Design the battery floor of an indoor quadcopter, 20 a year. The pack is 102 mm long in y, 34 mm wide, 21 mm high and weighs 160 g; it is centred on the aircraft and cushioned, so its near end bears at y = -52 mm. A strap 20 mm wide and 1 mm thick runs lengthwise round pack and floor and passes down close behind the pack's far end, at y = 51 mm. Four upright ribs, 1.5 mm thick and on the diagonals, slide in from outside and seat 28.5 mm from the centre. In a hard stop the pack pushes towards -y with 16 N, 7 mm above the plate's underside, and up to 200 g of equipment may hang from the plate. The ground is 3.5 mm below the underside.

One piece of 1 mm aluminium 6061-T6 can be floor, tray and end stop, so it is laser-cut and bent once, then tumbled and anodised.

A central star with 1.75 mm slits, ending at 28.5 mm, takes the ribs. A 27 mm wide tray runs on under the whole pack. At the near end it turns up into a stop 10 mm high, its inner face at y = -52 mm. The inside radius is 3 mm, three times the sheet thickness, which suits this hard temper.

Three windows lighten the floor. The weakest section is beside a tray window, where 12 mm of width remains. The pack's push gives 16 x 6.5 = 104 N mm on 2 mm³, or 52 MPa, well below yield at about 275 MPa.

At the far end a 21.5 x 2.5 mm slot starts at y = 51 mm, so the strap drops straight down behind the pack. A 3 mm bar closes the slot.

The part in OpenSCAD (millimetres):

```openscad
/* Floor plate. */

$fn = 96;

SLIT_W = 1.75;
PLATE_T = 1;
FLOOR_SEAT_R = 28.5;
FLOOR_SIDE = [20, 26, 22];
PLATE_CORNER = 1;
FLOOR_WINDOW = 20;
WINDOW_ROUND = 4;
TRAY_W = 27;  // the floor plate runs on under the whole pack
TRAY_WINDOW = [15, 18];
TRAY_WINDOW_Y = 35;
STOP_H = 10;  // the pack's end stop
STOP_BEND_R = 3;
STRAP_SLOT = [21.5, 2.5];
STRAP_BAR = 3;
BATTERY_L = 102;
STOP_PAD = [21, 6, 1];  // between the pack and its end stop
STOP_Y = -BATTERY_L / 2 - STOP_PAD[2];

outer_r = STOP_BEND_R + PLATE_T;
root = STOP_Y + outer_r;
eps = 0.01;

function arc(centre, r, from, to, steps) =
    [for (i = [0 : steps])
        let (a = from + (to - from) * i / steps)
        centre + r * [cos(a), sin(a)]];

module rounded_rect(size, r) {
    offset(r = r) square([size[0] - 2 * r, size[1] - 2 * r], center = true);
}

// Four hollow sides.
module star_plate(side) {
    half = side[0];
    end = side[1];
    middle = side[2];
    rise = end - middle;
    r = (half * half + rise * rise) / (2 * rise);
    sweep = asin(half / r);
    hollow = arc([0, -middle - r], r, 90 + sweep, 90 - sweep, 48);
    offset(r = PLATE_CORNER) offset(delta = -PLATE_CORNER)
        polygon([for (turn = [0 : 90 : 270], p = hollow)
            [p[0] * cos(turn) - p[1] * sin(turn), p[0] * sin(turn) + p[1] * cos(turn)]]);
}

// A slit for a rib in each corner.
module rib_slits(seat_r, length) {
    for (turn = [45 : 90 : 315])
        rotate(turn) translate([seat_r, -SLIT_W / 2]) square([length, SLIT_W]);
}

// A strip as wide as the tray, square at near and rounded at far.
module tongue(near, far) {
    hull() {
        translate([-TRAY_W / 2, near]) square([TRAY_W, 1]);
        for (side = [-1, 1])
            translate([side * (TRAY_W / 2 - STRAP_BAR), far - STRAP_BAR]) circle(STRAP_BAR);
    }
}

// The floor plate from above, its tray cut off square at y = near.
module floor_plan(near) {
    slot_y = (BATTERY_L + STRAP_SLOT[1]) / 2;
    far = BATTERY_L / 2 + STRAP_SLOT[1] + STRAP_BAR;
    difference() {
        offset(r = -STRAP_BAR) offset(delta = STRAP_BAR) union() {
            star_plate(FLOOR_SIDE);
            tongue(near, far);
        }
        rib_slits(FLOOR_SEAT_R, FLOOR_SIDE[1]);
        rounded_rect([FLOOR_WINDOW, FLOOR_WINDOW], WINDOW_ROUND);
        for (y = [TRAY_WINDOW_Y, -TRAY_WINDOW_Y])
            translate([0, y]) rounded_rect(TRAY_WINDOW, WINDOW_ROUND);
        translate([0, slot_y]) rounded_rect(STRAP_SLOT, PLATE_CORNER / 2);
    }
}

// The end stop, bent up from the tray, with its top corners rounded.
module end_stop(end) {
    bend = [end + STOP_BEND_R, outer_r];
    intersection() {
        rotate([90, 0, 90])
            linear_extrude(TRAY_W + 2, center = true)
                polygon(concat(
                    [[root + eps, 0], [root + eps, PLATE_T]],
                    arc(bend, STOP_BEND_R, 270, 180, 24),
                    [[end, STOP_H], [end - PLATE_T, STOP_H]],
                    arc(bend, outer_r, 180, 270, 24)));
        translate([0, root + 1, 0])
            rotate([90, 0, 0])
                linear_extrude(outer_r + PLATE_T + 2)
                    tongue(-1, STOP_H);
    }
}

union() {
    linear_extrude(PLATE_T) floor_plan(root);
    end_stop(STOP_Y);
}
```
